Closing a small robot gearbox and holding its motor is this part's job, 6,000 times a year. With z measured inward from the gearbox's outer face and x from the axle toward the motor, it meets the other half at z 7 over x -11.8 to 31.3 and 23 mm of height, with 1.6 mm peg holes at (20,±9.3), 2.2 mm tapping screws at (27.5,±7.6) reaching z 11.9, and M3 screws with 5.5 mm nuts at (-9,±8.75); 2 mm pins end at z 15.5, turning at x 0 and fixed at x 11.75, through gears whose faces lie at z 10.2 and 12.3 and whose 4.2 mm hubs reach z 13. The motor, 20.1 mm round and 15.1 across flats facing x, stands at x 21.5 with its face at z 18, a 6.1 mm boss and a 5.8 mm pinion, held by a strap with windows 3.7 x 1.4 mm from z 22.4, and fitting a wheel pushes 85 N along the axle.

Motor and gears must line up, so one ABS moulding holds both. A 6.14 mm pilot bore centres the motor's boss and lets the 5.8 mm pinion through; below it the bore opens to 7.4 mm. At its foot the socket has 1.2 mm walls and 0.2 mm of play; the draft makes these 0.87 and 0.53 mm at the mouth. Six small ribs, which the motor crushes by 0.03 mm, stop it from rocking.

Over each pin a collar ends 0.1 mm from the gear's face. Inside the collar a 5 mm well leaves the hub's end free by 0.7 mm. The wheel's push of 85 N lands on the collar over the axle, whose 18 mm² take 4.7 MPa.

Half a hexagon round each mounting nut keeps it from turning, so no spanner is needed inside the robot. A barb on each flat, 3.4 mm wide and 0.7 high, catches the strap's window. The barbs lie across the mould's pull, so two slides form them.

CAD program (build123d, mm):

```python
"""Motor case. The inner half, with the socket for the motor."""

import math
from collections import namedtuple
from build123d import *

UP = (Align.CENTER, Align.CENTER, Align.MIN)
DOWN = (Align.CENTER, Align.CENTER, Align.MAX)
SIDES = (1, -1)
M3_HOLE = 3.2
Teeth = namedtuple("Teeth", "module count shift outside")
MOTOR_PINION, FIRST_WHEEL = Teeth(0.5, 9, 0.4, 5.8), Teeth(0.5, 30, -0.4, 15.55)  # the pinion passes through the motor's pilot bore
LAY_X = 11.75
MOTOR_X = LAY_X + MOTOR_PINION.module * (MOTOR_PINION.count + FIRST_WHEEL.count) / 2
END_PLAY = 0.1
SECOND_LEVELS = (9, 10.2)
FIRST_LEVELS = (11.1, 12.3)
GEAR_HUB_TOP = 13
GATE_ROOM = 0.7  # the hubs' ends carry the gate scars, up to 0.5 high, and run free of the case
PIN_D, PIN_L, PIN_Z = 2, 16, -0.5
PIN_END_PLAY = 0.4
PIN_BORE = 2.05
DRAFT = 0.6
BOX_TAIL, BOX_NOSE = -11.8, 31.3
BOX_H = 23
BOX_T = 14
SEAM = BOX_T / 2
BOX_CORNER_R = 1.5
BOX_WALL, BOX_FLOOR = 1.4, 1.3
BOX_FILLET = BOX_WALL / 2  # in the inside corners
NOSE_PANEL_W, NOSE_PANEL_DEPTH = 11, 0.15
MOUNT_X = -9
MOUNT_HOLES = [(MOUNT_X, side * 8.75) for side in SIDES]  # M3 at 17.5, the standard of TT gearmotors
NUT_FLATS = 5.5
CRADLE_PLAY, CRADLE_WALL, CRADLE_H = 0.1, 1.1, 2  # half a hexagon keeps each mounting nut from turning
MOUNT_POST_R = 2.7
CASE_SCREWS = [(27.5, side * 7.6) for side in SIDES]
CASE_SCREW_PILOT = 1.65
PEGS = [(20, side * 9.3) for side in SIDES]
PEG_D, PEG_L, PEG_POST_R = 1.6, 2, 1.9
HUB_WELL_D, WELL_CAP_D, WELL_CAP_TOP = 5, 7.2, 15  # room for the gears' hubs
THRUST_COLLAR_D, COLLAR_FILLET = 7, 0.25  # round each well; the wheel's face runs on it
PIN_CAP_D, PIN_CAP_TOP = 4, 17
SOCKET_END = 29.6
SOCKET_WALL = 1.2
SOCKET_FILLET = SOCKET_WALL / 2  # in its inside corners
SOCKET_PLAY = 0.2
SEAT_D, SEAT_BORE = 10, 7.4  # the bore stands clear of the pinion
PILOT_BORE, PILOT_L = 6.14, 1.8  # centres the motor by its bearing boss
CRUSH_RIB_W, CRUSH_RIB_Y, CRUSH = 0.3, 4.2, 0.03  # six ribs grip the can, and keep it from rocking
BARB_Z, BARB_L, BARB_W, BARB_H = 22.4, 1.3, 3.4, 0.7
RIB_END, RIB_W, RIB_TOP = 19.6, 4, 31.8
RIB_HEAD_L, RIB_HEAD_W, RIB_HEAD_TOP = 1.4, 4.8, 32.3
MOTOR_Z = 18
MOTOR_D, MOTOR_FLATS = 20.1, 15.1
SOCKET_FLAT = MOTOR_FLATS / 2 + SOCKET_PLAY / 2 + SOCKET_WALL


def spread(length):
    """What the draft adds over a length."""
    return length * math.tan(math.radians(DRAFT))


def level(z, way, x=0):
    """The plane at a level, facing up or down."""
    return Plane((x, 0, z), x_dir=(1, 0, 0), z_dir=(0, 0, way))


def drafted(outline, plane, length, angle=DRAFT):
    """The outline extruded from a plane, its walls leaning in by the draft."""
    with BuildPart() as body:
        extrude(outline, length, dir=(0, 0, 1))
        draft(body.faces().filter_by(Plane.XY, reverse=True), Plane.XY, angle)
    return plane * body.part


def rounded_outline(length, width, radius, at=(0, 0), rotation=0):
    with BuildSketch() as outline:
        with Locations(at):
            RectangleRounded(length, width, radius, rotation) if radius else Rectangle(length, width, rotation)
    return outline.sketch


def flatted(diameter, flats):
    """A circle with two flats, which face x."""
    with BuildSketch() as outline:
        Circle(diameter / 2)
        Rectangle(flats, 2 * diameter, mode=Mode.INTERSECT)
    return outline.sketch


def inside_corners(room, mouth):
    """The edges of a hollow at which two walls meet at over 30 degrees; its mouth is the first or the last face along z."""
    normals, opening = {}, room.faces().sort_by(Axis.Z)[mouth]
    for face in room.faces():
        for edge in face.edges():
            normals.setdefault(edge, []).append(face.normal_at(edge @ 0.5))
    return [edge for edge, pair in normals.items() if pair[0].get_angle(pair[-1]) > 30 and edge not in opening.edges()]


def core_pin(diameter, depth):
    """The room of a drafted pin that stands on z = 0 and has the diameter at its tip."""
    with BuildPart() as pin:
        Cone(diameter / 2 + spread(depth), diameter / 2, depth, align=UP)
    return pin.part


def case_outline(inset=0):
    return rounded_outline(BOX_NOSE - BOX_TAIL - 2 * inset, BOX_H - 2 * inset, max(BOX_CORNER_R - inset, 0.5), ((BOX_TAIL + BOX_NOSE) / 2, 0))


def gear_room(way, screw_post_r):
    """The hollow of one case half, from the seam along way, with a post in each corner and at each peg."""
    depth = SEAM - BOX_FLOOR
    floor = level(SEAM + way * depth, -way)
    posts = [(x, y, -1, MOUNT_POST_R) for x, y in MOUNT_HOLES] + [(x, y, 1, screw_post_r) for x, y in CASE_SCREWS]
    with BuildPart() as room:
        add(drafted(case_outline(BOX_WALL), level(SEAM, way), depth))
        for x, y, end, radius in posts:
            post = rounded_outline(4 * radius, 4 * radius, radius, (x + end * radius, y + math.copysign(radius, y)))
            add(drafted(post, floor, depth), mode=Mode.SUBTRACT)
        with Locations(floor):
            with Locations(*PEGS):
                Cone(PEG_POST_R + spread(depth), PEG_POST_R, depth, align=UP, mode=Mode.SUBTRACT)
        fillet(inside_corners(room.part, mouth=0 if way > 0 else -1), BOX_FILLET)
    return room.part


def nut_cradles():
    """The inner half of a hexagon round each mounting nut."""
    inside = (NUT_FLATS + CRADLE_PLAY) / 2
    with BuildSketch() as outline:
        with Locations(*MOUNT_HOLES):
            RegularPolygon(inside + CRADLE_WALL, 6, major_radius=False)
            RegularPolygon(inside, 6, major_radius=False, mode=Mode.SUBTRACT)
        with Locations((BOX_TAIL + 0.5, 0)):
            Rectangle(-BOX_TAIL, 2 * MOUNT_HOLES[0][1] - 1, align=(Align.MIN, Align.CENTER), mode=Mode.INTERSECT)
    return outline.sketch


def crush_ribs():
    """Two ribs on each flat of the socket and one in each round, with a lead-in at the mouth."""
    length = SOCKET_END - BOX_T - 1.5
    with BuildPart() as rib:  # its crest lies on x = 0
        for z, width, back in ((0, CRUSH_RIB_W + 2 * spread(length), 0), (length, CRUSH_RIB_W, 0), (length + 1.2, CRUSH_RIB_W, 0.35)):
            with BuildSketch(Plane((back, 0, z))):
                Rectangle(0.6 - back, width, align=(Align.MIN, Align.CENTER))
        loft(ruled=True)
    with BuildPart() as ribs:
        with PolarLocations(MOTOR_FLATS / 2 - CRUSH, 2):
            with GridLocations(0, 2 * CRUSH_RIB_Y, 1, 2):
                add(rib.part)
        with PolarLocations(MOTOR_D / 2 - CRUSH, 2, 90):
            add(rib.part)
    return ribs.part


def motor_room(bore, depth):
    """The hollow of the socket, which has the bore's size at its floor."""
    with BuildPart() as room:
        add(drafted(flatted(*(size + 2 * spread(depth) for size in bore)), level(SOCKET_END, -1, MOTOR_X), depth))
        fillet(inside_corners(room.part, mouth=-1), SOCKET_FILLET)
    return room.part


roof, socket_l = BOX_T - BOX_FLOOR, SOCKET_END - BOX_T
socket_base = level(BOX_T, 1, MOTOR_X)
bore = MOTOR_D + SOCKET_PLAY, MOTOR_FLATS + SOCKET_PLAY
with BuildPart() as case:
    add(drafted(case_outline(), level(SEAM, 1), SEAM))
    add(gear_room(1, 2.3), mode=Mode.SUBTRACT)
    add(drafted(flatted(*(size + 2 * SOCKET_WALL for size in bore)), socket_base, socket_l))
    add(motor_room(bore, socket_l), mode=Mode.SUBTRACT)
    with Locations(socket_base):
        Cone(SEAT_D / 2, SEAT_D / 2 - spread(MOTOR_Z - BOX_T), MOTOR_Z - BOX_T, align=UP)
        add(crush_ribs())
    with Locations((MOTOR_X, 0, roof)):
        add(core_pin(SEAT_BORE, MOTOR_Z - PILOT_L - roof), mode=Mode.SUBTRACT)
    with Locations((MOTOR_X, 0, MOTOR_Z)):
        CounterSinkHole(PILOT_BORE / 2, PILOT_BORE / 2 + 0.3, PILOT_L, 90)
    # A cap for each pin, with a well for the hub of the gear under it, and a collar that holds that gear by its wheel
    foot = GEAR_HUB_TOP + GATE_ROOM
    for x, bore_d, wheel_top in ((0, PIN_BORE, SECOND_LEVELS[1]), (LAY_X, PIN_D, FIRST_LEVELS[1])):
        with Locations((x, 0, BOX_T)):
            add(core_pin(WELL_CAP_D, WELL_CAP_TOP - BOX_T))
            add(core_pin(PIN_CAP_D, PIN_CAP_TOP - BOX_T))
        with Locations(level(roof, -1, x)):
            add(core_pin(THRUST_COLLAR_D, roof - wheel_top - END_PLAY))
        fillet(case.edges().sort_by_distance((x - THRUST_COLLAR_D / 2, 0, roof))[0], COLLAR_FILLET)
        with Locations((x, 0, wheel_top)):
            add(core_pin(HUB_WELL_D, foot - wheel_top), mode=Mode.SUBTRACT)
        with Locations((x, 0, foot)):
            add(core_pin(bore_d, PIN_Z + PIN_L + PIN_END_PLAY - foot), mode=Mode.SUBTRACT)
            Cone(bore_d / 2 + 0.3, bore_d / 2, 0.3, align=UP, mode=Mode.SUBTRACT)
    extrude(Plane.XY.offset(BOX_T) * nut_cradles(), CRADLE_H, dir=(0, 0, 1))
    with BuildSketch(Plane.XZ):  # the sunk panel in the nose
        floor = BOX_NOSE - NOSE_PANEL_DEPTH
        Polygon((floor, SEAM), (BOX_NOSE + 1, SEAM), (BOX_NOSE + 1, BOX_T), (floor - spread(SEAM), BOX_T), align=None)
    extrude(amount=NOSE_PANEL_W / 2, both=True, mode=Mode.SUBTRACT)
    with Locations(level(SEAM, 1)):
        with Locations(*MOUNT_HOLES):
            add(core_pin(M3_HOLE, SEAM), mode=Mode.SUBTRACT)
        with Locations(*CASE_SCREWS):
            add(core_pin(CASE_SCREW_PILOT, roof + 0.3 - SEAM), mode=Mode.SUBTRACT)
    with Locations(*[(x, y, SEAM) for x, y in PEGS]):
        Cone(PEG_D / 2 - 0.1, PEG_D / 2, PEG_L, align=DOWN)
    # A barb for the strap on each flat, and the rib that stops the strap's front end
    flat, sunk = SOCKET_FLAT - spread(BARB_Z - BOX_T), SOCKET_FLAT - SOCKET_WALL / 2
    with BuildSketch(Plane.XZ):
        for side in SIDES:
            corners = (sunk, 0), (flat + BARB_H, 0), (flat + BARB_H, 0.3), (flat - 0.05, BARB_L), (sunk, BARB_L)
            Polygon(*[(MOTOR_X + side * x, BARB_Z + z) for x, z in corners[::side]], align=None)
    extrude(amount=BARB_W / 2, both=True)
    with Locations((MOTOR_X + sunk, 0, BOX_T)):
        corner = (Align.MIN, Align.CENTER, Align.MIN)
        Box(RIB_TOP - MOTOR_X - sunk, RIB_W, RIB_END - BOX_T, align=corner)
        Box(RIB_HEAD_TOP - MOTOR_X - sunk, RIB_HEAD_W, RIB_HEAD_L, align=corner)

result = case.part
```
